Background: a small drone carries each of its four motors on an arm like a diving board, and every gram costs flight time. 600 a year.

Distances run outward from the drone's centre.
- Motor axis at 120 mm: 24 mm base, four M3 screws on a 16 mm circle, at 45° to the arm. The motor hangs under the arm on a 3 mm riser, whose 8 mm bore clears the shaft's end, 1.5 mm proud of the base.
- Root clamped between two plates out to about 38 mm, by M3 screws at 34 mm on the centre line and at 21.55 mm, 0.95 mm to one side. That side alternates from arm to arm.
- Neighbouring arms stand at 85° and 95°.
- An 11 mm wide tongue of the upper plate covers the arm out to 107 mm; beyond it a 2 mm guard plate lies on the motor seat.
- Thrust: 10 N upward.
- Corner bump: 1,050 N inward, in the guard's plane.
- The tip should move well under 0.5 mm at full thrust.

Under thrust, stiffness decides. A 15 x 5 mm bar of 7075-T6, free over 82 mm, moves about 0.2 mm under 10 N. At the 34 mm screw, 10 × 86 / 49 mm³ is only 17.5 MPa.

The bump is harder. The guard's middle lies 3.5 mm above the arm's, so 1,050 N press and bend it. At the weakest section, 6 x 5 mm beside the wider window, that makes 35 + 147 = 182 MPa, against a yield of 500.

There is strength to spare toward the tip, so two slots, 15 x 7 and 15 x 9 mm, take out weight. Both lie under the upper plate's tongue. The end widens to a 25 mm disc for the motor's base.

The root starts 10 mm from the centre, where four arms of this width still clear each other. The arm is flat and the same on both faces, so two of the four are simply turned over to put the offset hole on the other side. One routed outline serves all.

The part in CadQuery (millimetres):

```python
"""Arm. Motor arm, lightened toward its tip; two of the four lie turned over, so that the inner hole meets the stack's screw."""

import math
import cadquery as cq

ARM_THICK = 5
CLEAR = {2: 2.2, 2.5: 2.7, 3: 3.2, 4: 4.3}  # close clearance holes
QUARTERS = [(1, -1), (1, 1), (-1, 1), (-1, -1)]
MOTOR_X, MOTOR_Y = 88.5, 81
ARM_LENGTH, ARM_ANGLE = math.hypot(MOTOR_X, MOTOR_Y), math.degrees(math.atan2(MOTOR_Y, MOTOR_X))
ARM_WIDTH = 15
MOTOR_SEAT_R = 12.5
ARM_ROOT, ARM_SCREW = 10, 34  # along the arm
ARM_WINDOWS, ARM_WINDOW_LENGTH = [(80.5, 7), (98.5, 9)], 15  # along the arm and width; they lie under the deck's tongue
MOTOR_PCD = 16  # standard 2207 base, sold as "16 x 16": four M3 on a 16 mm circle, opposite holes 16 apart
STACK_PITCH = 30.5


def polar(radius, angle):
    return radius * math.cos(math.radians(angle)), radius * math.sin(math.radians(angle))


def grid(width, length, y=0):
    """The four corners of a hole pattern on the centre line."""
    return [(sx * width / 2, y + sy * length / 2) for sx, sy in QUARTERS]


MOTOR_HOLES = [polar(MOTOR_PCD / 2, 45 + 90 * k) for k in range(4)]
STACK_HOLES = grid(STACK_PITCH, STACK_PITCH)

stack_hole = polar(math.hypot(*STACK_HOLES[0]), 45 - ARM_ANGLE)
neck_x = ARM_LENGTH - math.sqrt(MOTOR_SEAT_R**2 - (ARM_WIDTH / 2) ** 2)  # where the arm's sides meet the motor seat

seat = cq.Workplane("XY").center(ARM_LENGTH, 0).circle(MOTOR_SEAT_R).extrude(ARM_THICK / 2, both=True)
arm = (
    cq.Workplane("XY", origin=(ARM_ROOT, 0, 0))
    .box(ARM_LENGTH - ARM_ROOT, ARM_WIDTH, ARM_THICK, centered=(False, True, True))
    .edges("|Z and <X")
    .fillet(4)
    .union(seat)
    .edges("|Z")
    .edges(cq.selectors.BoxSelector((neck_x - 1, -ARM_WIDTH, -ARM_THICK), (neck_x + 1, ARM_WIDTH, ARM_THICK)))
    .fillet(10)
)
for along, width in ARM_WINDOWS:
    arm = (
        arm.faces(">Z")
        .workplane(origin=(0, 0, 0))
        .center(along, 0)
        .slot2D(ARM_WINDOW_LENGTH, width)
        .cutThruAll()
    )
arm = (
    arm.faces(">Z")
    .workplane(origin=(0, 0, 0))
    .pushPoints([stack_hole, (ARM_SCREW, 0), *[(ARM_LENGTH + x, y) for x, y in MOTOR_HOLES]])
    .hole(CLEAR[3])
)

result = arm
```
